- Housing of a robot's wrist: it bends in a fork and carries the last reducer and a pair of mitre gears.
- Datum: wrist centre, x toward the tool, y along the bending axis.
- Fork: lands at y ±50 within radius 74 of the axis, cheeks at y ±65 beyond; crotch 134 behind the centre. Swing ±125 degrees.
- Bending reducer: output face y −26, Ø98, six M8 on Ø76, Ø8 pin at radius 38. Its Ø114 case stays with the fork and reaches into the body as far as y −30.
- Opposite trunnion: Ø46 spigot, flange at y 47, six M5 on Ø57.
- Tool reducer: case Ø113 from x 104, flange seat x 120, 12 M5 on Ø123; its Ø90 carrier turns inside the body from x 86.
- Gear shaft along x: two 20 × 47 × 14 bearings, at x 38 and 64, which also take the gear's thrust.
- Peaks: 687 N m bending, 612 N m at the tool.
- Grease inside, coolant outside. Every kilogram counts. 300 a year.

Two reducers, a trunnion and a gear shaft must sit true to one centre, in little room and at the far end of the arm. An A356 sand casting, cored near its bores, then bored and faced from three sides and drilled from two more, keeps it light.

The body is 94 across, which leaves 3 mm to each land of the fork. Behind the centre it is round, radius 68, and clears the crotch. The nose is Ø126 where it passes between the cheeks, 2 mm clear on each side, and grows to Ø134 only further out, where the tool reducer needs the width.

Six M8 at 25 kN each hold 6 × 25 × 0.15 × 38 = 855 N m by friction, above the 687 N m peak. Both gear-shaft bearings share one straight Ø47 bore, cut in one pass so that they line up. A circlip groove, Ø49.5, in front of them takes the gear's thrust. An O-ring groove surrounds the trunnion's screws, and two M10 × 1 ports drain the grease.

CAD program (CadQuery, mm):

```python
"""Wrist body."""

import math
import cadquery as cq

STOCK = 3  # on the faces of castings that are machined
RING_PRESS = 0.015  # taken off the seat of a bearing's outer ring, M7
DOWEL_D, DOWEL_LENGTH = 8, 20
MARK_D, MARK_DEEP = 4, 4  # mastering holes of axes 2 to 6
PITCHES = {5: 0.8, 8: 1.25, 10: 1.5}


def facing(way, x=0, y=0, z=0):
    """A plane through the point whose normal is "+X", "+Y" or "-Y". Those across y have the link's x as their own, those across x its y."""
    normal = {"+X": (1, 0, 0), "+Y": (0, 1, 0), "-Y": (0, -1, 0)}[way]
    return cq.Plane((x, y, z), (0, 1, 0) if way[1] == "X" else (1, 0, 0), normal)


def polar(r, angle):
    return r * math.cos(math.radians(angle)), r * math.sin(math.radians(angle))


def circle(d, count, start=0, spread=(0,)):
    """Points on a pitch circle; with spread, a group of them at each place."""
    return [polar(d / 2, start + 360 * k / count + more) for k in range(count) for more in spread]


def radial(angle, r, y=0):
    """A plane that looks outward from the y axis, turned up from +x by the angle."""
    x, z = polar(1, angle)
    return cq.Plane((r * x, y, r * z), (0, 1, 0), (x, 0, z))


def turned(profile, at=cq.Plane.XY()):
    """Points (radius, height) revolved about the plane's normal."""
    sketch = cq.Plane(at.origin, at.xDir, at.yDir * -1)
    return cq.Workplane(sketch).polyline(profile).close().revolve(360, (0, 0, 0), (0, 1, 0))


def tube(d, bore, z0, z1, at):
    return turned([(bore / 2, z0), (d / 2, z0), (d / 2, z1), (bore / 2, z1)], at)


def seat(mouth, d, depth, lead=0):
    """A machined bore or spot face. Its mouth lies on the plane and looks at the tool."""
    rim = [(d / 2, -lead), (d / 2 + lead + 0.2, 0.2)] if lead else [(d / 2, 0.2)]
    return turned([(0, -depth), (d / 2, -depth), *rim, (0, 0.2)], mouth)


def face_groove(mean, cord, face):
    """For an O-ring. The ring is squeezed by a fifth."""
    return tube(mean + 1.3 * cord, mean - 1.3 * cord, -0.8 * cord, 0.1, face)


def tapped(face, at, d, length, grip=0, through=0, fine=0, passage=0):
    """Holes for a pattern of screws, whose heads bear grip above the face.

    through: thickness of a wall that is tapped right through
    fine: pitch, if not the coarse one
    passage: depth to which the core hole runs on, for a grease port
    """
    pitch = fine or PITCHES[d]
    r, core = d / 2, (d - pitch) / 2
    if through:
        floor = [(0, -through - 0.5), (r, -through - 0.5)]
    else:
        thread = math.ceil(length - grip + 1.5 * pitch)
        drilled = passage or thread + 2 * pitch
        floor = [(0, -drilled - 0.36 * core), (core, -drilled), (core, -thread), (r, -thread)]
    hole = turned([*floor, (r, 1), (0, 1)]).val()
    return cq.Workplane(face).pushPoints(at).eachpoint(lambda place: hole.moved(place), True)


def zero_mark(face):
    """One of a joint's two mastering holes: the two pins of a gauge enter them when the axis stands at zero."""
    return turned([(0, -MARK_DEEP - 0.3 * MARK_D), (MARK_D / 2, -MARK_DEEP), (MARK_D / 2, 2), (0, 2)], face)


# Cycloidal reducers of axes 5 and 6
CASE_5_D, CARRIER_5_D = 114, 98
CASE_6_D, CARRIER_6_D = 113, 90
OUTPUT_5_Y = -26
OUTPUT_6_X = 142

HEAD_R = 78
WRIST_R, WRIST_HALF, NOSE_R, NOSE_X = 68, 47, 67, OUTPUT_6_X - 22
WAIST_R = 63  # the nose is slimmer where it passes between the fork's cheeks
NOSE_PLUG_X, NOSE_PLUG_Y = 98, -67
TRUNNION_SPIGOT = 46
DRIVE_BEARING = (20, 47, 14)
DRIVE_BEARINGS_X = (38, 64)
DRIVE_BEARINGS_END = DRIVE_BEARINGS_X[1] + DRIVE_BEARING[2]
ROOM_X = OUTPUT_6_X - 56 - 1
NOSE_SEAT_DEEP = 28  # the seat of reducer 6 runs on past the grease port, which opens into it
CIRCLIP_SLOT = 1.85
CIRCLIP_GROOVE_D = 49.5
TRUNNION_RING = (66, 1.5)  # O-ring round the trunnion's screws: mean diameter, cord

near_face = facing("-Y", y=OUTPUT_5_Y)
far_face = facing("+Y", y=WRIST_HALF)
nose_face = facing("+X", NOSE_X)

# The wrist body as cast, without its bores
high = WRIST_HALF + STOCK
wrist = (
    turned([(0, -high), (WRIST_R - 1.2, -high), (WRIST_R, 0), (WRIST_R - 1.2, high), (0, high)], facing("+Y"))
    .union(turned([(0, 10), (high - 4, 10), (WAIST_R, 55), (WAIST_R, 86), (NOSE_R, 108), (NOSE_R, NOSE_X), (0, NOSE_X)], facing("+X")))
    .union(turned([(0, 50), (9.5, 50), (8.5, -NOSE_PLUG_Y), (0, -NOSE_PLUG_Y)], facing("-Y", NOSE_PLUG_X)))
)

# Cored out behind the mitre gears
room = (
    cq.Workplane("XZ", origin=(0, 28, 0))
    .circle(WRIST_R - 12)
    .extrude(32)
    .edges("%CIRCLE")
    .fillet(6)
    .cut(cq.Workplane("YZ", origin=(20, 0, 0)).rect(200, 200).extrude(100))
)

tools = [
    room,
    # cheeks
    seat(facing("-Y", y=-WAIST_R - 1), 2 * HEAD_R + 6, WAIST_R + 1 - WRIST_HALF),
    seat(facing("+Y", y=WAIST_R + 1), 2 * HEAD_R + 6, WAIST_R + 1 - WRIST_HALF),
    # near side, reducer 5
    seat(facing("-Y", y=-WRIST_HALF), CASE_5_D + 3, WRIST_HALF + OUTPUT_5_Y - 3),
    seat(facing("-Y", y=OUTPUT_5_Y - 3), CARRIER_5_D, 3, 0.5),
    # far side, trunnion
    seat(far_face, TRUNNION_SPIGOT, WRIST_HALF + 23, 0.5),
    # nose, reducer 6 and its drive
    seat(nose_face, CASE_6_D, NOSE_SEAT_DEEP, 0.5),
    seat(facing("+X", NOSE_X - NOSE_SEAT_DEEP), CARRIER_6_D + 6, NOSE_X - NOSE_SEAT_DEEP - ROOM_X),
    seat(facing("+X", ROOM_X), DRIVE_BEARING[1] - RING_PRESS, ROOM_X - DRIVE_BEARINGS_X[0], 0.5),
    seat(facing("+X", DRIVE_BEARINGS_X[0]), 44, DRIVE_BEARINGS_X[0] - 5),
    # dowel that clocks the wrist on reducer 5
    seat(facing("-Y", -19, OUTPUT_5_Y, -38 * math.sin(math.radians(120))), DOWEL_D, DOWEL_LENGTH / 2 + 2),
    # grooves
    tube(CIRCLIP_GROOVE_D, 0, -CIRCLIP_SLOT, 0, facing("+X", DRIVE_BEARINGS_END + CIRCLIP_SLOT)),
    face_groove(*TRUNNION_RING, far_face),
    # screws of reducer 5, reducer 6 and the trunnion
    tapped(near_face, circle(76, 3, 60, (-12, 12)), 8, 45, 33),
    tapped(nose_face, circle(123, 12, 15), 5, 40, 26),
    tapped(far_face, circle(57, 6, 30), 5, 30, 19),
    # grease ports
    tapped(facing("-Y", NOSE_PLUG_X, NOSE_PLUG_Y), [(0, 0)], 10, 10, fine=1, passage=24),
    tapped(radial(210, WRIST_R - 0.5, 12), [(0, 0)], 10, 10, fine=1, through=12),
    # mastering holes
    zero_mark(radial(90, WRIST_R - 1, WRIST_HALF - 8)),
    zero_mark(facing("+Y", NOSE_X - 7, NOSE_R)),
]
for tool in tools:
    wrist = wrist.cut(tool)

result = wrist
```
